- Fills the gap at each end of two 15 mm cross pins that hold a column in its forked foot, so the column stays in the middle.
- Measured along the pin from the column's middle: column side at 50 mm, foot plate's inner face at 69 mm.
- A wave spring washer shares the gap and takes up tolerances: 15.5 mm inside, 21.5 mm outside, 1 mm high as fitted, 60 N.
- No rotation; slight rocking as the machine climbs.
- The column is anodised aluminium, the plate zinc-plated steel. Splashes.
- 2400 a year.

The gap is 19 mm and the spring washer needs 1 mm of it, so the sleeve is 18 mm long. Making it fill the gap would leave the weldment's tolerance nowhere to go: the foot would either rattle or jam on the column.

The outside diameter follows from the washer. Its rim is 21.5 mm across, and a 22 mm face supports all of it. The bore is 15.2 mm, an easy slide on the pin during assembly.

The washer puts 60 N on about 200 mm². A hard side push on the column can press the washer flat and then bears on the sleeve too, but even 1000 N gives only 5 MPa, so strength does not matter. I choose aluminium to match the column that it touches, turned and parted off from bar, then tumbled and anodised. A small chamfer at one end helps it onto the pin.

CAD program (FreeCAD, mm):

```python
"""Foot sleeve. z runs along the pin; z = 0 is the chamfered end, which lies on the column's side, 50 mm from its middle."""

import FreeCAD as App
import Part
from FreeCAD import Vector

COLUMN_HALF = 50
FOOT_Y = 69
FOOT_PIN_D = 15
FOOT_PLAY = 1


def ring_profile(bore, d, length, edge=0.3):
    """A spacer with a lead-in at z = 0."""
    r, R = bore / 2, d / 2
    return [(r + edge, 0), (R - edge, 0), (R, edge), (R, length), (r, length), (r, edge)]


FOOT_SLEEVE = (FOOT_PIN_D + 0.2, 22, FOOT_Y - COLUMN_HALF - FOOT_PLAY)
profile = ring_profile(*FOOT_SLEEVE)

points = [Vector(x, 0, z) for x, z in profile]
face = Part.Face(Part.makePolygon(points + points[:1]))
body = face.revolve(Vector(0, 0, 0), Vector(0, 0, 1), 360)

result = body
Part.show(result)
```
